The space under the exposed end of a kitchen cabinet, 80 mm high, needs a removable closing board that stands up to wet mopping and kicks. Taking the outer corner of the plinth as datum, a corner piece grips the board's end with a 10 mm wide mouth, which begins 1 mm behind the piece's outer face, and needs the board to start 12.5 mm along, the wall stands 518 mm along, and two 32 mm legs stand 50 and 408 mm along, their axes 50 mm behind the corner's outer face. A clip on each leg ends in an upright foot 30 mm high, 30 mm wide and 2.2 mm thick, centred 8.1 mm behind that face and carried on arms 10 mm high, and it must slide along the board to find its leg. Production is 50,000 a year.

Wet floors rule out bare board, and a clip that slides needs the same track all along. Both point to an extruded PVC strip sawn to length.

The section is 79 mm high, 1 mm less than the space, and 10 mm thick to suit the corner piece. It is hollow with 1.5 mm walls throughout, so it cools evenly and uses little plastic. One chamber lies above the track, one below and a shallow one behind the face, so the track does not thin the front.

The track is 30.8 mm high and 2.8 mm deep, which leaves the clip's foot 0.8 and 0.6 mm of play. Lips 3 mm high hold the foot in, and the 24.8 mm opening between them passes the arms. At 495 mm long, the board stops 10.5 mm short of the wall, so an uneven wall does not push it out of place.

The model, in CadQuery:

```python
"""End plinth, drawn standing on end.

z runs along the board toward the wall, from its end 12.5 mm from the plinth's outer corner.
x runs inward from the board's face, 1 mm behind the corner piece's outer face; y runs up from mid-height.
"""

import cadquery as cq

PLINTH_H = 79
PLINTH_T = 10
PLINTH_WALL = 1.5
TRACK_H, TRACK_T, TRACK_LIP = 30.8, 2.8, 3
END_PLINTH = 495


def plinth(length):
    """Hollow strip, its face at x = 0, with a track for the clips in its back."""
    chamber = (PLINTH_H - TRACK_H) / 2 - 2 * PLINTH_WALL
    chamber_y = (PLINTH_H - chamber) / 2 - PLINTH_WALL
    middle_t = PLINTH_T - TRACK_T - 3 * PLINTH_WALL
    edge = (False, True, False)

    strip = (
        cq.Workplane("XY")
        .moveTo(PLINTH_T / 2, 0)
        .rect(PLINTH_T, PLINTH_H)
        .moveTo(PLINTH_WALL + middle_t / 2, 0)
        .rect(middle_t, TRACK_H)
        .pushPoints([(PLINTH_T / 2, -chamber_y), (PLINTH_T / 2, chamber_y)])
        .rect(PLINTH_T - 2 * PLINTH_WALL, chamber)
        .extrude(length)
    )

    back = cq.Workplane("XY", origin=(PLINTH_T - PLINTH_WALL - TRACK_T, 0, 0))
    track = back.box(TRACK_T, TRACK_H, length, centered=edge, combine=False)
    mouth = back.box(PLINTH_T, TRACK_H - 2 * TRACK_LIP, length, centered=edge, combine=False)
    return strip.cut(track).cut(mouth)


length = END_PLINTH

result = plinth(length)
```
